- Compound gear in the middle of a toy robot's reduction train; one per robot, 200,000 a year.
- Turns freely on a fixed 2.0 mm steel pin, without grease, at up to 141 rpm. Stall torque is 8 mN m.
- Datum: the pin's axis and a plane across it.
- Driven by a 12-tooth pinion, module 0.5, profile shift +0.3, at 14 mm centres, lying from −0.8 to +2.8 mm.
- Drives a 54-tooth wheel, module 0.5, shift −0.3, at 16.5 mm centres, lying from −7.8 to −4.8 mm.
- Runs between a fixed 4.2 mm thrust boss at +2.2 mm and the pin's 3.2 mm collar at −8.4 mm.
- A fixed wall limits the large end to 12 mm radius.

Centre distance settles the teeth: 2 × 14 / 0.5 − 12 = 44 for the wheel, and 2 × 16.5 / 0.5 − 54 = 12 for the pinion.

The gear runs dry on steel, so I choose acetal and mould both sets of teeth in one shot. The bore is 2.15 mm for free running.

- A 12-tooth pinion would be undercut, so it gains 0.3 module of shift. The wheel loses the same against its own driver, and its teeth are 0.15 module longer to stay in mesh when all play is taken up.
- The wheel is 2 mm wide, inside its driver's width. The pinion is 8.2 mm long to reach past the output wheel, and leaves 0.4 mm end play in total.
- At stall the pinion's teeth carry 8 / 3 = 2.7 N. Over 3 mm of contact that is about 6 MPa at the root.
- The gate breaks off in a dimple 5.2 mm from the axis, clear of the thrust boss.

CAD program (build123d, mm):

```python
"""Second gear."""

import math
from build123d import *

GATE_R, GATE_DIMPLE, GATE_NECK = 5.2, (2, 0.4), 0.7  # a gear's pin gate breaks off in a dimple of its web
SNUG = 0.1  # the gate's stub ends so far below the face
FINE = 0.5
SHIFT = 0.3  # pinions gain it, their wheels lose it
REACH = 0.15  # these wheels' teeth are so many modules longer, to stay in mesh with all play taken up
BACKLASH = 0.09  # in modules, off each tooth
Z_PINION = 12
Z_SECOND = 44
GEAR_BORE = 2.15
FINE_W = 2
SECOND_PINION_W = 8.2
UP = (Align.CENTER, Align.CENTER, Align.MIN)
CUT = Mode.SUBTRACT


def polar(radius, angle, at=(0, 0)):
    return at[0] + radius * math.cos(math.radians(angle)), at[1] + radius * math.sin(math.radians(angle))


def bore(places, d, start, end, mode=CUT):
    with Locations(*[(x, y, min(start, end)) for x, y in places]):
        Cylinder(d / 2, abs(end - start), align=UP, mode=mode)


def gate_dimple(z):
    """In a gear's face at the height z, clear of its thrust ring; the gate's stub stays below the face."""
    (d, depth), at = GATE_DIMPLE, [(0, GATE_R)]
    bore(at, d, z, z - depth)
    bore(at, GATE_NECK, z - depth, z - SNUG, Mode.ADD)


def straight(sketch, start, end, mode=Mode.ADD):
    extrude(sketch.moved(Pos(0, 0, start)), abs(end - start), dir=(0, 0, math.copysign(1, end - start)), mode=mode)


def teeth(module, count, shift=0):
    """Involute spur teeth of 20 degrees, one of them on +x."""
    pressure = math.radians(20)
    pitch = module * count / 2
    addendum, dedendum = (0.9, 1.25 + REACH) if shift > 0 else (1 + REACH * (shift < 0), 1.25)
    base, root, tip = pitch * math.cos(pressure), pitch + module * (shift - dedendum), pitch + module * (shift + addendum)
    half = module * (math.pi / 2 + 2 * shift * math.tan(pressure) - BACKLASH) / (2 * pitch) + math.tan(pressure) - pressure
    foot = max(base, root)

    def flank(radius, middle, side):
        roll = math.acos(min(base / radius, 1))
        return polar(radius, middle + side * math.degrees(half - math.tan(roll) + roll))

    with BuildSketch(mode=Mode.PRIVATE) as shape:
        with BuildLine(mode=Mode.PRIVATE) as tooth:
            for side in (-1, 1):
                ThreePointArc(flank(foot, 0, side), flank((foot + tip) / 2, 0, side), flank(tip, 0, side))
                if foot > root:
                    Line(flank(root, 0, side), flank(foot, 0, side))
            Line(flank(tip, 0, -1), flank(tip, 0, 1))
            Line(flank(root, 0, 1), flank(root, 360 / count, -1))
        make_face([edge.rotate(Axis.Z, 360 * k / count) for k in range(count) for edge in tooth.edges()])
    return shape.sketch


count = Z_SECOND
pinion_width = SECOND_PINION_W

with BuildPart(mode=Mode.PRIVATE) as gear:
    straight(teeth(FINE, count, -SHIFT), 0, FINE_W)
    straight(teeth(FINE, Z_PINION, SHIFT), 0, -pinion_width)
    bore([(0, 0)], GEAR_BORE, FINE_W, -pinion_width)
    gate_dimple(FINE_W)

result = gear.part
```
